We need the removable front of a small electrical cabinet at the tail of a dust extractor. It carries the control panel and a reversing camera.

Measure x rearward from the cabinet's back and z up from its lower edge. The cabinet is 314 mm wide. Its sides end at x 167 from the top down to z 73, then slope to x 98 at z 0. The top's outer face is at z 617. M4 threads await at x 168, z 100 and in the top at x 153, both 140 mm each side of the middle.

The control panel, 138 × 230 mm, is centred at z 457 with M4 screws at ±58 and ±104 mm. The bodies and nuts behind it need ±37 mm sideways, and from 87 mm below its centre to 93 above. The camera needs a 22 mm hole in a face that looks down and rearward. Plugs stand out of the cabinet's back at z 33 and want cover from below.

The panel's main switch carries 400 V, so the door is earthed by a flanged M6 weld stud on its inside, at z 151 and 110 mm right of the middle, seen from behind.

Dust, splashes; 60 a year.

The door has to close the front, the slope and the underside, so one folded sheet replaces three plates and their joints. It is laser-cut DC01, 2 mm thick, folded with 4 mm inside radii and powder-coated. The earth stud is welded on before coating and masked, so that its lug sits on bare metal.

The front is flat for the control panel. Below it the sheet follows the cabinet's slope, and this chin holds the camera in a 22.3 mm hole at its middle, looking down and rearward. A last fold runs forward under the cabinet and 44 mm past its back, which shields the inner part of the plugs from below.

At the top a 24 mm flange lies over the cabinet's roof, so water runs off outside the joint. Two M4 screws go down through it and two through the front, and the door comes off whole.

One opening of 100 × 201 mm clears all the control bodies and their nuts. It leaves metal for the panel's four screws beside it, and the panel covers it completely.

CAD program (CadQuery, mm):

```python
"""Cabinet door, in the whole machine's coordinates: the cabinet's back is at x 2035, its lower edge at z 978.5 and its middle at y 0."""

import math
import cadquery as cq

SHELL_X = 1747
SHELL_R = 280
CABINET_X, CABINET_Y, CABINET_Z, CABINET_KNEE, CABINET_TOP, CABINET_CHIN = 2205, 157, 976, 1050, 1596, 2135
CABINET_DOOR_BOLTS = [(s * 140, 1079) for s in (-1, 1)]
CABINET_TOP_BOLTS = [(CABINET_X - 17, y) for y, _ in CABINET_DOOR_BOLTS]
FASCIA_Z = 1436
FASCIA_BOLTS = [(a * 58, b * 104) for a in (-1, 1) for b in (-1, 1)]

CLEAR = {3: 3.4, 4: 4.5, 5: 5.5, 6: 6.6, 8: 9, 10: 11, 12: 13.5, 16: 17.5}
CABINET_T = 2
BEND_R = 4  # inside radius
CHIN_MIDDLE = ((CABINET_X + CABINET_CHIN) / 2, 0, (CABINET_KNEE + CABINET_Z) / 2)
CHIN_FACES = (CABINET_KNEE - CABINET_Z, 0, CABINET_CHIN - CABINET_X)

# Sharp corners of the sheet's outer and inner faces, as (x, z)
knee_bend = math.atan2(CABINET_X - CABINET_CHIN, CABINET_KNEE - CABINET_Z)
chin_bend = math.pi / 2 - knee_bend
top = CABINET_TOP + CABINET_T
lip_x = CABINET_X - 24
floor_x = SHELL_X + SHELL_R - 36
outer = [(CABINET_X, top), (CABINET_X, CABINET_KNEE), (CABINET_CHIN, CABINET_Z)]
inner = [
    (CABINET_CHIN - CABINET_T * math.tan(chin_bend / 2), CABINET_Z + CABINET_T),
    (CABINET_X - CABINET_T, CABINET_KNEE + CABINET_T * math.tan(knee_bend / 2)),
    (CABINET_X - CABINET_T, CABINET_TOP),
]

# Bent sheet
door = (
    cq.Workplane("XZ")
    .polyline([(lip_x, top), *outer, (floor_x, CABINET_Z), (floor_x, CABINET_Z + CABINET_T), *inner, (lip_x, CABINET_TOP)])
    .close()
    .extrude(CABINET_Y, both=True)
)
for corners, radius in ((outer, BEND_R + CABINET_T), (inner, BEND_R)):
    for x, z in corners:
        door = door.edges(cq.selectors.NearestToPointSelector((x, 0, z))).fillet(radius)

# Door and fascia bolts, and the fascia's window
front = cq.Workplane("YZ", origin=(CABINET_X, 0, 0))
door = (
    door.copyWorkplane(front)
    .pushPoints(CABINET_DOOR_BOLTS + [(a, FASCIA_Z + b) for a, b in FASCIA_BOLTS])
    .circle(CLEAR[4] / 2)
    .cutBlind(-CABINET_T)
    .copyWorkplane(front)
    .pushPoints([(0, FASCIA_Z + (104 - 97) / 2)])
    .rect(100, 104 + 97)
    .cutBlind(-CABINET_T)
)

# Top bolts
door = (
    door.copyWorkplane(cq.Workplane("XY", origin=(0, 0, top)))
    .pushPoints(CABINET_TOP_BOLTS)
    .circle(CLEAR[4] / 2)
    .cutBlind(-CABINET_T)
)

# Hole in the chin
door = (
    door.copyWorkplane(cq.Workplane(cq.Plane(CHIN_MIDDLE, (0, 1, 0), CHIN_FACES)))
    .pushPoints([(0, 0)])
    .circle(22.3 / 2)
    .cutBlind(-CABINET_T)
)

result = door
```
